- Job: carry the drive from a pinion to the gear on a boring bar, bridging the space between them.
- Pinion: 22 teeth, 21 mm wide, 88.75 mm from this gear's axis. Bar gear: 44 teeth, 20 mm wide, 116.25 mm away on almost the opposite side. Both are module 2.5 with a 20° pressure angle.
- Shaft: a ground seat of 26.04 mm with a shoulder. It turns with the gear in its own bearings and passes no torque on.
- Peak tooth force 4.7 kN at each mesh, in both directions; 314 rpm.
- Runs in soft grease inside a closed case.
- The whole machine is carried by hand, so spare mass should go.
- Yearly need: 300.

The two centre distances fix 49 teeth: 2.5 × (22 + 49) / 2 = 88.75 mm. Each tooth is pushed on one flank by the pinion and on the other by the bar gear, so its root bends both ways every turn. With a 20 mm face the peak stress is 4,727 / (20 × 2.5 × 0.41) = 231 MPa. Case-hardened 16MnCr5 suits that and resists pitting. The gear is turned, hobbed, hardened and ground.

No torque reaches the shaft, so there is no keyway. The plain 26 mm bore is pressed on the 26.04 mm seat.

Six 24 mm holes on a 36 mm radius take out about 0.43 kg. They leave a rim of 10 mm under the tooth roots and 11 mm round the bore. They are drilled before hardening, while the steel is soft.

The part in build123d (millimetres):

```python
"""Idler gear."""

import math
from build123d import *

PRESSURE_ANGLE = 20
MAIN_MODULE = 2.5
IDLER_TEETH = 49
BACKLASH = 0.08  # of the module


def polar(radius, angle, centre=(0, 0)):
    return centre[0] + radius * math.cos(math.radians(angle)), centre[1] + radius * math.sin(math.radians(angle))


def circle_of(radius, count, first=0, centre=(0, 0)):
    return [polar(radius, first + 360 * k / count, centre) for k in range(count)]


TRACK_UNDER = 0.1  # a lip seal's h11 track lies under the bearing that passes over it
EDGE = 0.5
BAR_SEAL, MAIN_SEAL, FEED_SEAL = (75, 90, 8), (30, 47, 7), (17, 28, 7)
BAR_TRACK, MAIN_TRACK, FEED_TRACK = (seal[0] - TRACK_UNDER for seal in (BAR_SEAL, MAIN_SEAL, FEED_SEAL))
LIP_CONES = {BAR_TRACK: (2.2, 4), MAIN_TRACK: (1.3, 2.5), FEED_TRACK: (0.5, 1.2)}  # under 30 degrees, to spread a seal's lip: deep, long
KEYWAY_RADIUS = 0.5
MAIN_WIDTH = 20
IDLER_SEAT_D = 26
IDLER_HOLES, IDLER_HOLE_D = circle_of(36, 6), 24
ON_BASE = (Align.CENTER, Align.CENTER, Align.MIN)


def lead_in_of(d):
    return LIP_CONES.get(d, (EDGE, EDGE))


def stepped(start, steps, inside=False):
    """The line (radius, station) along steps (diameter, up to station), its free edges chamfered; grooves stay sharp."""
    way, line = -1 if inside else 1, []
    for k, (d, end) in enumerate(steps):
        begin, (deep, long) = steps[k - 1][1] if k else start, lead_in_of(d)
        for station, other, along in ((begin, k - 1, 1), (end, k + 1, -1)):
            free = not 0 <= other < len(steps) or way * (d - steps[other][0]) > 4 * EDGE
            points = [(d / 2 - way * deep, station), (d / 2, station + along * long)] if free else [(d / 2, station)]
            line += points[::along]
    return line


def section(start, outside, inside=None):
    """Half the section of a turned piece. inside: (start, steps) of a bore, which may be blind."""
    end = outside[-1][1]
    core = [(0, start), (0, end)]
    if inside:
        core = stepped(*inside, inside=True)
        if core[-1][1] < end:
            floor = inside[1][-1]
            core = core[:-2] + [(floor[0] / 2, floor[1]), (0, floor[1]), (0, end)]
    with BuildSketch(Plane.XZ) as half:
        Polygon(*stepped(start, outside), *core[::-1], align=None)
    return half.sketch


def tooth_line(module, teeth, tip, root, thinned):
    """Involute teeth all round, the first centred on +X: the points of each rising flank, then of each falling one."""
    pitch_r, angle = module * teeth / 2, math.radians(PRESSURE_ANGLE)
    base_r = pitch_r * math.cos(angle)

    def half(radius):
        local = math.acos(min(base_r / radius, 1))
        return math.degrees((math.pi * module / 2 - thinned) / (2 * pitch_r) + math.tan(angle) - angle - math.tan(local) + local)

    radii = [pitch_r - root * module + (root + tip) * module * k / 5 for k in range(6)]
    return [([polar(r, 360 * k / teeth - half(r)) for r in radii], [polar(r, 360 * k / teeth + half(r)) for r in radii[::-1]]) for k in range(teeth)]


def toothed(flanks):
    edges = []
    for (rising, falling), (following, _) in zip(flanks, flanks[1:] + flanks[:1]):
        for flank, to in ((rising, falling[0]), (falling, following[0])):
            middle = (Vector(flank[-1]) + Vector(to)).normalized() * math.hypot(*to)
            edges += [Edge.make_spline([Vector(p) for p in flank]), Edge.make_three_point_arc(flank[-1], middle, to)]
    return Face(Wire(edges))


def tip_d(module, teeth):
    return module * (teeth + 2)


def bore(centres, d, start, end, lead_in=False, on=Plane.XY, edge=EDGE):
    """Holes square to a plane, from one station to another, with a chamfer at the mouth if wanted."""
    way = on.z_dir * math.copysign(1, end - start)
    with Locations([Plane(on.from_local_coords((*centre, start)), x_dir=on.x_dir, z_dir=way) for centre in centres]):
        Cylinder(d / 2, abs(end - start), align=ON_BASE, mode=Mode.SUBTRACT)
        if lead_in:
            Cone(d / 2 + edge, d / 2, edge, align=ON_BASE, mode=Mode.SUBTRACT)


def prism(outline, start, end, mode=Mode.ADD):
    extrude(outline.moved(Pos(0, 0, start)), end - start, dir=(0, 0, 1), mode=mode)


def keyway_outline(d, width, depth, radius=0):
    with BuildSketch() as outline:
        Rectangle(d / 2 + depth, width, align=(Align.MIN, Align.CENTER))
        if radius:
            fillet(outline.vertices().group_by(Axis.X)[-1], radius)
    return outline.sketch


def keyway(d, width, depth, start, end, radius=0):
    prism(keyway_outline(d, width, depth, radius), start, end, Mode.SUBTRACT)


def plain(d, width, hole):
    return 0, [(d, width)], (0, [(hole, width)])


IDLER_GEAR = plain(tip_d(MAIN_MODULE, IDLER_TEETH), MAIN_WIDTH, IDLER_SEAT_D)


def gear(blank, module, teeth, key=None):
    """A spur gear from its turned blank"""
    _, outside, (_, [(hole, width)]) = blank
    with BuildPart() as part:
        revolve(section(*blank), Axis.Z)
        gaps = Face(Wire.make_circle(outside[-1][0] / 2 + 1), [toothed(tooth_line(module, teeth, 1.1, 1.25, BACKLASH * module)).outer_wire()])
        extrude(gaps, width, dir=(0, 0, 1), mode=Mode.SUBTRACT)
        if key:
            keyway(hole, key[0], key[4], 0, width, KEYWAY_RADIUS)
    return part.part


with BuildPart() as part:
    add(gear(IDLER_GEAR, MAIN_MODULE, IDLER_TEETH))
    bore(IDLER_HOLES, IDLER_HOLE_D, 0, MAIN_WIDTH)

result = part.part
```
